This plate is the floor of a lantern's lamp chamber and carries the glazed cage, which the owner lifts off to change the bulb. Zero is the plate's underside, on the lantern's axis.

It rests on a pedestal neck 61 mm across, held by three M4 screws at radius 17 mm (60, 180 and 300°), with an M10 lamp tube through the middle. The cage's bottom ring lies on a sponge gasket on the plate. The ring is hexagonal, 129 mm across flats, corners at 0°, with an opening 101 mm across. Three M4 studs with pointed ends hang from it at radius 62 mm (60, 180 and 300°) and take hand nuts below. Their 8 mm collars must seat on the plate. Each stud can pull up with 290 N.

Condensation has to leave through a bought M6 drain plug. Outdoors; 2,000 a year.

Bending sets the thickness. A stud pulls the plate up, away from the neck's edge, so the lever runs to the nearest neck screw: 62 - 17 = 45 mm. The load spreads over about 63 mm of width. In 3.04 mm brass sheet that gives 290 x 45 / (63 x 3.04² / 6) = 134 MPa. The sheet must be half-hard, which yields above 250 MPa; soft brass can yield at about 100 MPa. Half the thickness would give four times as much, and the plate would yield.

The outline is a hexagon with rounded corners at 73.2 mm radius, laser-cut. Its flats lie 63.7 mm from the axis, farther out than the studs, so no stud drops over the edge while the owner turns the cage, held central, to find its place.

The stud holes are 5 mm, countersunk to 6.6 mm to catch the points. That still leaves a rim for the 8 mm collars to seat on. The drain hole sits 42 mm from the axis, clear of the neck and inside the ring's opening.

CAD program (CadQuery, mm):

```python
"""Floor plate."""

import cadquery as cq

SIDES = 6
HEAVY = 3.04
STUD_HOLE = 4.5
NIPPLE_HOLE = 10.5
NECK_SCREW_R = 17  # three screws into the pedestal's neck
FLOOR_R = 73.5
STUD_R = 62
PLATE_CORNER = 2
FLOOR_HOLE = 5
FUNNEL_D = 6.6
PLUG_D = 6
PLUG_Y = 42
floor_drain = (0, PLUG_Y)

floor = (
    cq.Workplane("XY")
    .polygon(SIDES, 2 * FLOOR_R)
    .extrude(HEAVY)
    .edges("|Z")
    .fillet(PLATE_CORNER)
    .faces(">Z")
    .workplane()
    .hole(NIPPLE_HOLE)
    .polarArray(STUD_R, 360 / SIDES, 360, SIDES // 2)
    .cskHole(FLOOR_HOLE, FUNNEL_D, 90)
    .polarArray(NECK_SCREW_R, 360 / SIDES, 360, SIDES // 2)
    .hole(STUD_HOLE)
    .pushPoints([floor_drain])
    .hole(PLUG_D)
)

result = floor
```
